This wheel turns the rubber track round at each lower end of a slope mower's track frame.

Datum is the wheel's middle, on its axle. The track's inner face runs 75 mm from the axis. Guide horns stand 20 mm high on it, their inner faces 44 mm apart. Between them is a row of sprocket holes, 20 mm wide, that the wheel must not rest on alone.

The fixed axle carries two 6204 bearings (47 mm outside, 14 mm wide), whose inner faces sit at ±25 mm. Frame cheeks are 100 mm apart, and each side needs an 11 mm cap between bearing and cheek.

Worst load is the full machine on one rear wheel, 4.2 kN, while the drive pulls the track round it with its peak of 2.7 kN: 7.6 kN in all. It turns at up to 260 rpm in mud, grit and water. We need 600 a year.

At 600 a year a pattern pays, and a casting puts iron only at rim, web and hub. I choose sand-cast iron, turned on the rim and in the bearing seats.

The 150 mm rim is 40 mm wide. It runs with 2 mm to each guide horn and has 8 mm of track, inside its 2 mm chamfers, to stand on either side of the sprocket holes. The rim is 8 mm thick, on a central 10 mm web. Both pockets have 2° draft and 4 mm fillets, so the pattern draws from each side of the web.

The hub is 78 mm long, which leaves exactly 11 mm for each cap. Its 64 mm diameter puts 8.5 mm of iron round the bearings. The seats are bored 14 mm deep with a light press fit, against shoulders left by a 41 mm through bore. Two bearings with about 6.5 kN static rating each, 13 kN together, carry 7.6 kN between them.

The model, in build123d:

```python
"""Idler."""

import math
from build123d import *

B6204 = (20, 47, 14)
SEAT_FIT = 0.01  # the wheel's bearing seats are M7
IDLER_D = 150
WHEEL_HUB_D, WHEEL_HUB, WHEEL_BORE, WHEEL_RIM, WHEEL_RIM_T, WHEEL_WEB, DRAFT = 64, 78, 41, 40, 8, 10, 2


def tan(degrees):
    return math.tan(math.radians(degrees))


def polygon(corners):
    """A face through the corners; (x, y, r) is a rounded one."""
    face = Face(Wire.make_polygon([c[:2] for c in corners]))
    for x, y, *radius in corners:
        if radius:
            face = face.fillet_2d(radius[0], [min(face.vertices(), key=lambda v: math.hypot(v.X - x, v.Y - y))])
    return face if face.normal_at().Z > 0 else -face


def turned(profile, mode=Mode.ADD):
    """Revolves a profile of (r, z) about z."""
    revolve(Plane.XZ * polygon(profile), Axis.Z, mode=mode)


def spoked_profile(radius, rim, rim_depth, web, hub_radius, hub):
    """Upper half of a cast wheel from the rim's edge to the hub's end, with draft and fillets."""
    inside = radius - rim_depth
    return [(inside, rim / 2), (inside - (rim - web) / 2 * tan(DRAFT), web / 2, 4),
            (hub_radius + (hub - web) / 2 * tan(DRAFT), web / 2, 4), (hub_radius, hub / 2)]


def wheel_bore():
    """From the hub's end inward: lead-in, bearing seat and shoulder."""
    seat, end = (B6204[1] - SEAT_FIT) / 2, WHEEL_HUB / 2
    return [(seat + 0.5, end), (seat, end - 1), (seat, end - B6204[2]), (WHEEL_BORE / 2, end - B6204[2])]


def wheel_outside(diameter):
    return [(diameter / 2, WHEEL_RIM / 2 - 2), (diameter / 2 - 2, WHEEL_RIM / 2),
            *spoked_profile(diameter / 2, WHEEL_RIM, WHEEL_RIM_T, WHEEL_WEB, WHEEL_HUB_D / 2, WHEEL_HUB)]


def both_ends(half):
    return [*half, *((c[0], -c[1], *c[2:]) for c in reversed(half))]


diameter = IDLER_D

with BuildPart() as body:
    turned(both_ends(wheel_outside(diameter) + wheel_bore()))

result = body.part
```
